- Closes the underside of a ride-on base and carries a tray of electronics with its battery, about 2.1 kg.
- Datum: x = 0 at the drive axle, forward positive; y = 0 on the centreline.
- Frame above: x -51 to 304, y ±213, of 30 mm rails with 8 mm slots. Side rails are centred at y ±198, cross rails at x -36, 0, 72 and 289.
- Tray screws, M4: (125, ±165), (252, ±165), (195, ±35).
- Skids below, M6 screws: x -36 and 0, y ±120.
- Four equal casters, plates 33 x 46 mm, M4 screws at 25 x 36 mm with lock nuts, tightened to 1 N m, clamped up against the rails through this part. Front pair at (289, ±90), long side along x, up to 700 N each. Side pair at (177, ±198), long side along y, up to 600 N each. The side pair must sit 1.5 mm higher.
- Dry indoor use. 5 a year.

The panel carries little itself, but it is squeezed between casters and rails. 700 N over 33 x 22 mm, the rail's face less its slot, is only 1 MPa. The caster's screws press harder: at 1 N m an M4 pulls up to 1.25 kN, so four add 5 kN or 7 MPa, 8 MPa in all. Birch begins to give at about 7 MPa across the grain, softwood at 3 to 5. So 4 mm plywood will do if it is birch: at worst it dents slightly under the rail, and the lock nuts stay put. Softwood plywood would be crushed, and so would birch if the screws were tightened much beyond 1 N m. A router cuts the outline, holes and recesses with the underside up.

The panel is 345 mm long, 5 mm short of the frame at each end. Two 33 mm wide tongues run out to x = 304 and back the front casters' plates over the rail's full width.

The side casters lie in recesses 1.5 mm deep, which gives the height difference with equal casters and no shims. 2.5 mm of wood remains above them. The recesses have 0.4 mm of play and run out at the panel's edge, because the plates overhang it.

Nine 6.6 mm holes hold the panel to the rails: three along each side and three on the centreline. Caster screws that pass outside the frame need no hole. Two small notches lie in the right edge.

The part in CadQuery (millimetres):

```python
"""Floor."""

import cadquery as cq

PROFILE = 30
REAR_X, FRONT_X, SIDE_Y = -51, 304, 213
MID_RAIL_X = 72
FRAME_L, MID_X = FRONT_X - REAR_X, (FRONT_X + REAR_X) / 2
RAIL_Y, INNER_Y = SIDE_Y - PROFILE / 2, SIDE_Y - PROFILE
REAR_RAIL_X, FRONT_RAIL_X = REAR_X + PROFILE / 2, FRONT_X - PROFILE / 2
CLEAR = {3: 3.4, 4: 4.5, 6: 6.6, 8: 9}  # clearance holes
FLOOR_T, FLOOR_INSET, FLOOR_CORNER = 4, 5, 4
FLOOR_SIDE_SCREWS_X = (10, 120, 250)
FLOOR_NOTCHES_X, FLOOR_NOTCH_D = (210, 225), 6
SKID_Y = 120
CASTER_PLATE, CASTER_PITCH = (33, 46), (25, 36)
SIDE_CASTER_X = 177
FRONT_CASTER_Y = 90
CASTER_PLATE_R = 4
SIDE_CASTER_RISE, CASTER_RECESS_PLAY = 1.5, 0.4  # the side casters are let into the floor: they leave the tyres their load, and land under a step near the edge
TRAY_SCREWS = [(x, y) for x in (125, 252) for y in (-165, 165)] + [(195, -35), (195, 35)]
SIDES = (-1, 1)  # right, left


def floor_holes():
    """x, y, diameter: for the rails, the skids, the tray, and those caster screws that pass inside the rails."""
    casters = [(x, y) for x, y in caster_screws if abs(y) < SIDE_Y and x < FRONT_X]
    return [(x, y, CLEAR[6]) for x, y in floor_fixings + skid_fixings] + [(x, y, CLEAR[4]) for x, y in TRAY_SCREWS + casters]


def caster_recesses():
    return (
        cq.Workplane("XY")
        .pushPoints(SIDE_CASTERS)
        .rect(*(size + CASTER_RECESS_PLAY for size in CASTER_PLATE))
        .extrude(SIDE_CASTER_RISE)
        .edges("|Z")
        .fillet(CASTER_PLATE_R + CASTER_RECESS_PLAY / 2)
    )


def corners(pitch):
    return [(sx * pitch[0] / 2, sy * pitch[1] / 2) for sx in SIDES for sy in SIDES]


SKID_RAILS_X = (REAR_RAIL_X, 0)
floor_fixings = ([(x, s * RAIL_Y) for s in SIDES for x in FLOOR_SIDE_SCREWS_X]
                 + [(x, 0) for x in (REAR_RAIL_X, MID_RAIL_X, FRONT_RAIL_X)])
skid_fixings = [(x, s * SKID_Y) for s in SIDES for x in SKID_RAILS_X]
SIDE_CASTERS = [(SIDE_CASTER_X, s * RAIL_Y) for s in SIDES]
FRONT_CASTERS = [(FRONT_RAIL_X, s * FRONT_CASTER_Y) for s in SIDES]  # a quarter turn from the side ones
caster_screws = ([(x + dx, y + dy) for x, y in SIDE_CASTERS for dx, dy in corners(CASTER_PITCH)]
                 + [(x + dx, y + dy) for x, y in FRONT_CASTERS for dx, dy in corners(CASTER_PITCH[::-1])])

floor = (
    cq.Workplane("XY")
    .center(MID_X, 0)
    .rect(FRAME_L - 2 * FLOOR_INSET, 2 * SIDE_Y)
    .extrude(FLOOR_T)
    .edges("|Z")
    .chamfer(FLOOR_CORNER)
)

# tongues that back the front casters' plates
tongues = (
    cq.Workplane("XY")
    .pushPoints([(FRONT_X - FLOOR_INSET, s * FRONT_CASTER_Y) for s in SIDES])
    .rect(2 * FLOOR_INSET, CASTER_PLATE[0])
    .extrude(FLOOR_T)
)
floor = (
    floor.union(tongues)
    .edges("|Z")
    .filter(lambda e: abs(e.Center().x - FRONT_X + FLOOR_INSET) < 0.1 and abs(e.Center().y) < INNER_Y)
    .fillet(FLOOR_CORNER)
)

notches = (
    cq.Workplane("XY")
    .pushPoints([(x, -SIDE_Y) for x in FLOOR_NOTCHES_X])
    .circle(FLOOR_NOTCH_D / 2)
    .extrude(FLOOR_T)
)
floor = floor.cut(notches)

for x, y, d in floor_holes():
    floor = floor.cut(cq.Workplane("XY", origin=(x, y, 0)).circle(d / 2).extrude(FLOOR_T))

result = floor.cut(caster_recesses())
```
